A load-carrying exoskeleton's torso frame leans and twists on one ball joint at the lower back, and this part is the ball with its support. Heights count down from the ball's centre. The socket is 20.2 mm in diameter; its mouth has a radius of 8.9 mm and from 7 mm down widens at 45° to the axis, to stop the part after 20° of tilt. A flat steel pad, 8.1 mm ahead of the axis, bears on the part from 13.5 to 25 mm down when the frame is upright. The plate below offers an upright 16 mm reamed seat from 52 to 96 mm down, crossed fore and aft by a 4 mm dowel at 77.5 mm. The frame presses down with 490 N and tips forward with 70 N·m, outdoors and in rain. We need 150 a year.

The forward moment governs: between pad and ball it becomes a couple of about 3.5 kN, and below the pad the shank carries the full 70 N·m. I turn the part from tempered 42CrMo4 bar, harden it where the pad slides and nickel plate it against rain.

Under the 20 mm ball the neck narrows to 12 mm with a 2.5 mm fillet, then widens in a 25° cone to the 16 mm shank, reached 14 mm down. Tilted by 20°, that cone lies along the socket's 45° mouth, so the stop is a line and not a point.

An 11.5 mm bore from the foot saves mass and ends 27 mm below the ball's centre, so the neck stays solid. The bored shank works at 70,000 / 292 mm³ = 240 MPa. The cross hole sits 4.5 mm from the lower end, deep in the seat, where little bending is left. Total length below the ball's centre is 82 mm.

The model, in CadQuery:

```python
"""Ball post."""

import math
import cadquery as cq

SLIP = 0.03
LEAD_IN = 0.4
LOCATE = 0.02
DOWEL = 4
BALL_UP = 67
BALL_D = 20
NECK_D = 12
NECK_FILLET = 2.5
NECK_CONE = 25
POST_D = 16
POST_L = 82
POST_CORE = 11.5
POST_SOLID = 27
POST_PIN = -10.5


def polar(radius, angle, centre=(0, 0)):
    return centre[0] + radius * math.cos(math.radians(angle)), centre[1] + radius * math.sin(math.radians(angle))


SHANK_R = (POST_D - SLIP) / 2
NECK_AT = math.sqrt((BALL_D / 2 + NECK_FILLET) ** 2 - (NECK_D / 2 + NECK_FILLET) ** 2)  # the neck's waist, under the ball's centre
NECK_CENTRE = (NECK_D / 2 + NECK_FILLET, -NECK_AT)
CONE_FROM = polar(NECK_FILLET, 180 + NECK_CONE, NECK_CENTRE)
CONE_TO = (SHANK_R, CONE_FROM[1] - (SHANK_R - CONE_FROM[0]) / math.tan(math.radians(NECK_CONE)))


def make_ball_post():
    under_ball = polar(BALL_D / 2, math.degrees(math.atan2(NECK_CENTRE[1], NECK_CENTRE[0])))
    post = (
        cq.Workplane("XZ")
        .moveTo(0, BALL_D / 2)
        .threePointArc((BALL_D / 2, 0), under_ball)
        .threePointArc((NECK_D / 2, -NECK_AT), CONE_FROM)
        .lineTo(*CONE_TO)
        .lineTo(SHANK_R, LEAD_IN - POST_L)
        .lineTo(SHANK_R - LEAD_IN, -POST_L)
        # the core, with its drill point
        .lineTo(POST_CORE / 2, -POST_L)
        .lineTo(POST_CORE / 2, -POST_SOLID)
        .lineTo(0, 0.3 * POST_CORE - POST_SOLID)
        .close()
        .revolve(360, (0, 0, 0), (0, 1, 0))
    )
    dowel_hole = (
        cq.Workplane("XZ", origin=(0, 0, POST_PIN - BALL_UP))
        .circle((DOWEL + LOCATE) / 2)
        .extrude(POST_D, both=True)
    )
    return post.cut(dowel_hole)


result = make_ball_post()
```
